An intermediate gear in a robot's wrist drive needs a fixed axle. Take the machined face of the aluminium arm as zero. In that face is a 20 H7 hole, 11 mm deep, with a 1 mm chamfer at its mouth and an M8 thread continuing below it on the same axis; the flat around the hole is 40 mm across. The gear turns on a ball bearing 25 × 52 × 15 whose inner ring stands still. That ring must start 11 mm above the face and be held endways. Gears on opposite sides push the axle the same way: 0.9 kN in steady running, 2.2 kN for short peaks. Everything runs in grease. The bearing must come off without a puller. Quantity: 200 a year.

A stepped pin turned from C45 bar is enough. The foot is 19.96 mm across and 10 mm long, so it stops 1 mm short of the hole's floor and the collar seats on the face. The collar, 32 mm across and 11 mm high, sets the bearing's height.

The journal is ground to 24.985 mm for a sliding fit, which suits a ring that stands still. It ends 0.5 mm below the ring's outer face. An M8 screw through the 9 mm bore can therefore press a washer on the ring and clamp ring, pin and arm together.

The foot is the weak section. At the peak it sees 2.2 kN × 18.5 mm = 41 Nm, or about 54 MPa, so the pin needs no hardening.

The model, in CadQuery:

```python
"""Idler pin."""

import cadquery as cq

SLIP = 0.04
SNUG = 0.015
CLEAR = {3: 3.4, 4: 4.5, 5: 5.5, 6: 6.6, 8: 9, 10: 11, 12: 13.5, 16: 17.5}  # ISO 273 medium
IDLER_PIN_D = 20
IDLER_PIN_DEPTH = 10
IDLER_COLLAR = (32, 11)
IDLER_BEARING = (25, 52, 15)  # deep groove ball bearing 6205 C3, 25 x 52 x 15


def idler_pin_profile():
    foot, collar = (IDLER_PIN_D - SLIP) / 2, IDLER_COLLAR[0] / 2
    journal, bore = (IDLER_BEARING[0] - SNUG) / 2, CLEAR[8] / 2
    low, step, top = -IDLER_PIN_DEPTH, IDLER_COLLAR[1], IDLER_COLLAR[1] + IDLER_BEARING[2] - 0.5
    return [
        (bore, low),
        (foot - 1, low),
        (foot, low + 1),
        (foot, 0),
        (collar, 0),
        (collar, step),
        (journal, step),
        (journal, top - 1),
        (journal - 1, top),
        (bore, top),
    ]


profile = idler_pin_profile()

result = cq.Workplane("XZ").polyline(profile).close().revolve(360, (0, 0, 0), (0, 1, 0))
```
